An artificial nail tip, up to 11 mm wide, 4 mm high in its arch and 1 mm thick, is held by this plate while a straight blade slides across the plate's upper face and shears it. The tip may be tilted up to 45 degrees. Measured from the axis of an M3 clamping screw, the blade's edge travels from 9.5 to 20.1 mm ahead and must stay behind the plate's nose; the blade's tail, pressed downward, starts 20.5 mm behind and moves 10.6 mm forward. The body's front face is 5 mm ahead. Behind it the plate lies in a passage 12.4 mm wide with 1 mm corner radii, which leaves 2 mm of height under a spacer. The screw comes through the spacer, must draw the plate up to it, and passes on through a 3.2 mm hole in the body's floor. A 1.5 mm thick link dips up to 2 mm below the upper face, from 6 mm behind the axis to the tail. A jammed cut pushes forward with 800 N. 200,000 a year, in damp and solvents.

The slot's rim is half of the shear, so it must be hard and flat: 420 stainless strip, blanked, hardened, then ground to 1.9 mm on the shear face. The M3 hole is drilled and tapped while soft. Its 3.8 turns of thread draw the plate up without a nut.

The crescent is 13 mm across with a 3.4 mm gap, and its crown lies 5.7 mm behind the nose. The side webs are 2.4 mm wide, so 800 N gives 800 / (2 × 2.4 × 1.9) ≈ 88 MPa of tension, before bending. The gap's width comes from the tilt: at 45 degrees a 1 mm tip takes 1 / cos 45° + 1.9 × tan 45° ≈ 3.3 mm. A 3 mm gap would stop it at about 41 degrees, 4 short of the need.

The 17.8 mm head ends in shoulders that butt on the body and line up the screw hole. The 9.6 mm shank clears the passage's corner radii. It runs back under the blade's tail as a fork, whose 2.6 mm slot clears the link.

The part in CadQuery (millimetres):

```python
"""Holder. x runs from the nose toward the tail, so the screw's axis, from which the brief measures, lies at SCREW_X; the shear face is on top."""

import cadquery as cq

NOSE_W, PLATE_R = 17.8, 1  # the heads of holder and blade
SHANK_W = 9.6  # clear of the passage's corner radii
HOLDER_T = 1.9
CRESCENT_X, CRESCENT_R, CRESCENT_GAP = 12.2, 4.8, 3.4  # one gap all round, which passes a 1 mm tip at 45 degrees
HOLDER_L, FORK_X = 41, 25.5  # the tang carries the blade's tail, and is forked to clear the link
SLOT_W = 2.6
SCREW_X = 21
SCREW_D = 3
FRONT = 16


def both_sides(side):
    """A half outline (x, y), closed by its mirror image."""
    return [*side, *[(x, -y) for x, y in reversed(side)]]


SHOULDER = FRONT - 0.05  # both heads butt on the body: that lines the plates up for the screw, and stops the blade's return


def tee(front, end):
    """Corners of holder and blade: a wide head on a narrow shank."""
    return both_sides([(end, SHANK_W / 2), (SHOULDER, SHANK_W / 2), (SHOULDER, NOSE_W / 2), (front, NOSE_W / 2)])


fork = (
    cq.Workplane("XY")
    .center(HOLDER_L, 0)
    .slot2D(2 * (HOLDER_L - FORK_X), SLOT_W)
    .extrude(HOLDER_T)
)

outer, inner = CRESCENT_R + CRESCENT_GAP / 2, CRESCENT_R - CRESCENT_GAP / 2
tip_x = CRESCENT_X + CRESCENT_GAP / 2
crescent = (
    cq.Workplane("XY")
    .moveTo(CRESCENT_X, outer)
    .threePointArc((CRESCENT_X - outer, 0), (CRESCENT_X, -outer))
    .threePointArc((tip_x, -CRESCENT_R), (CRESCENT_X, -inner))
    .threePointArc((CRESCENT_X - inner, 0), (CRESCENT_X, inner))
    .threePointArc((tip_x, CRESCENT_R), (CRESCENT_X, outer))
    .close()
    .extrude(HOLDER_T)
)

result = (
    cq.Workplane("XY")
    .polyline(tee(0, HOLDER_L))
    .close()
    .extrude(HOLDER_T)
    .cut(fork)
    .edges("|Z")
    .filter(lambda e: not FORK_X - 1 < e.Center().x < HOLDER_L - 1)
    .fillet(PLATE_R)
    .cut(crescent)
    .faces(">Z")
    .workplane(origin=(SCREW_X, 0, 0))
    .hole(SCREW_D)
)
```
